Stones and clippings must not fly out behind a flail mower's head. This part closes one half of the gap between the rear edge of the steel shell and the ground.

- Shell edge: 4.76 mm plate, 820 mm for each half, rising forward at 43 degrees.
- Five M8 screws stand 170 mm apart, 19 mm up from the edge. A steel strip 36 mm wide clamps the part on the shell's outer side.
- The ground lies 111 mm below the edge at the lowest cut and 159 mm at the highest.
- It must give way to stumps and bumps and return by itself.
- Wet grass, grit, sun and frost.
- 100 a year, and spares.

It has to yield and come back thousands of times, so it is rubber sheet, 6 mm thick: heavy enough to hang down against the draught, soft enough to ride over a stump.

Cured sheet springs back flat after bending, so the flap is laid uncured over a steel former and cured there, with a knee of 10 mm inner radius. Then it is trimmed to size and its five 9 mm holes are punched. One leg lies 40 mm up the shell, so the 36 mm strip clamps it over its whole width. The other hangs 62 mm down from the knee, which lies 12 mm beyond the shell's edge, so the rubber does not fold over the steel.

At the lowest cut the hem ends about 45 mm above the ground. That keeps the rubber from being dragged under. At the highest cut the gap grows to about 93 mm, and what it lets through must be tested. Each flap is 818 mm long, 2 mm less than its half of the shell, so two hang side by side without rubbing.

The model, in CadQuery:

```python
"""Flap, drawn in side view: x forward, y up, z along the shell from the flap's middle. The origin is on the axis of the mower's rotor; the shell's edge is at (-382, -44)."""

import math
import cadquery as cq


def polar(radius, degrees, centre=(0, 0)):
    return centre[0] + radius * math.cos(math.radians(degrees)), centre[1] + radius * math.sin(math.radians(degrees))


CLEAR = {3: 3.4, 4: 4.5, 5: 5.5, 6: 6.6, 8: 9, 10: 11, 12: 13.5, 16: 17.5, 20: 21}  # clearance holes
HALF_SHELL = 820
SHELL_LINE = [(-382, -44), (-345, -10), (-337, 24), (-248, 76), (-167.8, 148), (68, 148), (134, 72), (315, 133)]
FLAP_T, FLAP_BOLTS, FLAP_BOLT_IN, FLAP_DROP = 6, [-340, -170, 0, 170, 340], 19, 62
BEND = 10  # inner radius


def angle_of(line):
    return math.degrees(math.atan2(line[1][1] - line[0][1], line[1][0] - line[0][0]))


def along(line, distance, out=0):
    """The point so far along a straight line of two points, and out to its left."""
    angle = angle_of(line)
    return polar(out, angle + 90, polar(distance, angle, line[0]))


def lip_normal():
    return cq.Vector(*along(SHELL_LINE, 0, 1)) - cq.Vector(*SHELL_LINE[0])


knee = along(SHELL_LINE, -12, FLAP_T)
turn = math.radians(92 - angle_of(SHELL_LINE))
inner_knee = along(SHELL_LINE, -12 + FLAP_T * math.tan(turn / 2))
tip = polar(FLAP_DROP, 272, knee)

flap = (
    cq.Workplane("XY", origin=(0, 0, 1 - HALF_SHELL / 2))
    .polyline([tip, knee, along(SHELL_LINE, 40, FLAP_T), along(SHELL_LINE, 40), inner_knee, polar(FLAP_T, 2, tip)])
    .close()
    .extrude(HALF_SHELL - 2)
    .edges("|Z").edges(cq.selectors.NearestToPointSelector((*knee, 0))).fillet(BEND + FLAP_T)
    .edges("|Z").edges(cq.selectors.NearestToPointSelector((*inner_knee, 0))).fillet(BEND)
)

bolt_holes = (
    cq.Workplane(cq.Plane(origin=(*along(SHELL_LINE, FLAP_BOLT_IN), 0), xDir=(0, 0, 1), normal=lip_normal()))
    .pushPoints([(z, 0) for z in FLAP_BOLTS])
    .circle(CLEAR[8] / 2)
    .extrude(FLAP_T)
)

result = flap.cut(bolt_holes)
```
